- The body of a right-angle cable plug on a servo motor. Two in each motor, 100,000 a year.
- Datum: middle of the flat pad that it is screwed to, z up; the cable leaves toward -x. Sizes in mm.
- Pad: at least 18 x 25. Four M2 screws on 10 x 16 clamp the shell. A rubber gasket 1.5 thick is to be squeezed to 1.2.
- The socket's shroud and the contact carrier over it fill 11 x 10.2, centred at x 0.6, up to z 5.6. Contacts reach z 8, and four or five cores must turn from there into the cable.
- Cable: 6.2 across, axis at z 6.7. A rubber bush in an 8.6 seat seals it, closed by an M12 x 1 nut.
- Another 6.2 cable passes with its axis 15 to one side.
- IP65. Our moulds cannot unscrew.

The shell turns the cores through a right angle and takes any tug on the cable, so it is one stiff moulding in PBT-GF30. A slide forms the cable's way. The M12 thread is cut afterwards, since the mould cannot unscrew.

The foot is 17.8 x 23 mm. Its half width of 11.5 mm passes the neighbouring cable with at least 0.4 mm to spare. A rim 1 mm wide surrounds a recess 1.2 mm deep. The rim lands on the pad once the gasket is squeezed to 1.2 mm, so the screws cannot crush it further.

Above the contacts a narrower hood rises to 13.2 mm. The room inside reaches 11.2 mm, which gives the cores about 3 mm over the contacts to bend. Scallops beside the hood let the screw heads sit at 6.5 mm, within reach of a straight driver.

The neck ends 14.8 mm from the middle. It holds 4.4 mm of the bush's length and keeps a wall of just over 1 mm under the thread.

CAD program (CadQuery, mm):

```python
"""Plug shell."""

import math
import cadquery as cq

M2_CLEAR = 2.4
DRAFT = 1
COVER_DRAFT = 0.6
PLUG_L, PLUG_W, PLUG_R, PLUG_BASE_H, PLUG_SCREWS = 17.8, 23, 4, 6.5, (10, 16)
HOOD_W, HOOD_H, HOOD_SIDE_R, HOOD_BACK_R, SCALLOP_R = 15, 13.2, 3.2, 4, 2.4
NECK_D = 12
NECK_H = 6.7
NECK_FROM = 10.4
NECK_TO = 14.8
NECK_COLLAR_D, COLLAR_TO = 12.8, 9.5
CABLE_HOLE = 6.6
INSERT_L = 8.8
INSERT_W = 8
INSERT_R = 1
INSERT_H = 5.6
INSERT_PLAY = 0.2
WELL_X = 0.6
WELL_WALL = 0.9
WELL_H = 4.5
PLUG_GASKET_GAP = 1.2
PLUG_RIM = 1
BUSH_D = 8.6


def lean(height, angle=DRAFT):
    return height * math.tan(math.radians(angle))


PLUG_HOLES = [(i * PLUG_SCREWS[0] / 2, j * PLUG_SCREWS[1] / 2) for i in (-1, 1) for j in (-1, 1)]


def rounded_rect(length, width, radius):
    return cq.Sketch().rect(length, width).vertices().fillet(radius)


WELL_L, WELL_W = INSERT_L + INSERT_PLAY, INSERT_W + INSERT_PLAY
SOCKET_L, SOCKET_W, SOCKET_R = WELL_L + 2 * WELL_WALL, WELL_W + 2 * WELL_WALL, INSERT_R + WELL_WALL

NECK = cq.Plane(origin=(0, 0, NECK_H), xDir=(0, -1, 0), normal=(-1, 0, 0))


def wiring_room():
    """The room for the cores inside a plug."""
    return (
        cq.Workplane("XY")
        .slot2D(14, 9.4)
        .extrude(HOOD_H - 2, taper=DRAFT)
        .faces(">Z").edges().fillet(1.5)
    )


end, slope = PLUG_L / 2, lean(HOOD_H)
hood_sides = (
    cq.Workplane("YZ")
    .polyline([(-HOOD_W / 2, 0), (HOOD_W / 2, 0), (HOOD_W / 2 - slope, HOOD_H), (slope - HOOD_W / 2, HOOD_H)])
    .close()
    .extrude(end, both=True)
    .edges("|X and >Z").fillet(HOOD_SIDE_R)
)
hood_ends = (
    cq.Workplane("XZ")
    .polyline([(-end, 0), (end, 0), (end - slope, HOOD_H), (slope - end, HOOD_H)])
    .close()
    .extrude(HOOD_W, both=True)
    .faces(">Z").edges(">X").fillet(HOOD_BACK_R)
)
hood = hood_sides.intersect(hood_ends).faces("<X").edges("not <Z").fillet(1.2)

shell = (
    cq.Workplane("XY")
    .placeSketch(rounded_rect(PLUG_L, PLUG_W, PLUG_R))
    .extrude(PLUG_BASE_H, taper=DRAFT)
    .faces(">Z").edges().fillet(1)
    .union(hood)
)

# scallops for the screw heads; the rear ones run out at the back
scallops = (
    cq.Workplane("XY", origin=(0, 0, PLUG_BASE_H))
    .pushPoints([(x + 2, y) for x, y in PLUG_HOLES if x > 0])
    .slot2D(4 + 2 * SCALLOP_R, 2 * SCALLOP_R)
    .pushPoints([(x, y * 1.2) for x, y in PLUG_HOLES if x < 0])
    .slot2D(0.2 * PLUG_SCREWS[1] + 2 * SCALLOP_R, 2 * SCALLOP_R, 90)
    .extrude(HOOD_H, taper=-DRAFT)
)
shell = shell.cut(scallops)

# name panel
shell = shell.cut(cq.Workplane("XY", origin=(0.3, 0, HOOD_H)).rect(2.4, 7.6).extrude(-0.2))

# a collar runs from the hood up to the nut
collar_r = NECK_COLLAR_D / 2
collar = (
    cq.Workplane(NECK)
    .workplane(offset=end - 1.5)
    .moveTo(-collar_r - lean(NECK_H), -NECK_H)
    .lineTo(collar_r + lean(NECK_H), -NECK_H)
    .lineTo(collar_r, 0)
    .threePointArc((0, collar_r), (-collar_r, 0))
    .close()
    .extrude(COLLAR_TO - end + 1.5)
)
neck = (
    cq.Workplane(NECK)
    .workplane(offset=end - 1.5)
    .circle(NECK_D / 2)
    .extrude(NECK_TO - end + 1.5)
    .faces("<X").edges().chamfer(0.6)
)
shell = shell.union(collar).union(neck)

# gasket recess, wiring room, the pocket for shroud and insert, coring and the cable's way
gasket_recess = (
    cq.Workplane("XY")
    .placeSketch(rounded_rect(PLUG_L - 2 * PLUG_RIM, PLUG_W - 2 * PLUG_RIM, PLUG_R - PLUG_RIM))
    .extrude(PLUG_GASKET_GAP)
)
pocket = (
    cq.Workplane("XY", origin=(WELL_X, 0, 0))
    .placeSketch(rounded_rect(SOCKET_L + 2 * INSERT_PLAY, SOCKET_W + 2 * INSERT_PLAY, SOCKET_R))
    .extrude(INSERT_H, taper=COVER_DRAFT)
)
coring = (
    cq.Workplane("XY")
    .pushPoints([(0, -8.2), (0, 8.2)])
    .placeSketch(rounded_rect(5, 2.2, 0.6))
    .extrude(WELL_H, taper=DRAFT)
)
screw_holes = cq.Workplane("XY").pushPoints(PLUG_HOLES).circle(M2_CLEAR / 2).extrude(HOOD_H)
cable_way = cq.Workplane(NECK).circle(CABLE_HOLE / 2).extrude(NECK_FROM, taper=-COVER_DRAFT)
bush_seat = (
    cq.Workplane(NECK)
    .workplane(offset=NECK_FROM)
    .circle(BUSH_D / 2)
    .extrude(NECK_TO - NECK_FROM, taper=-COVER_DRAFT)
)

result = (
    shell.cut(gasket_recess)
    .cut(wiring_room())
    .cut(pocket)
    .cut(coring)
    .cut(screw_holes)
    .cut(cable_way)
    .cut(bush_seat)
)
```
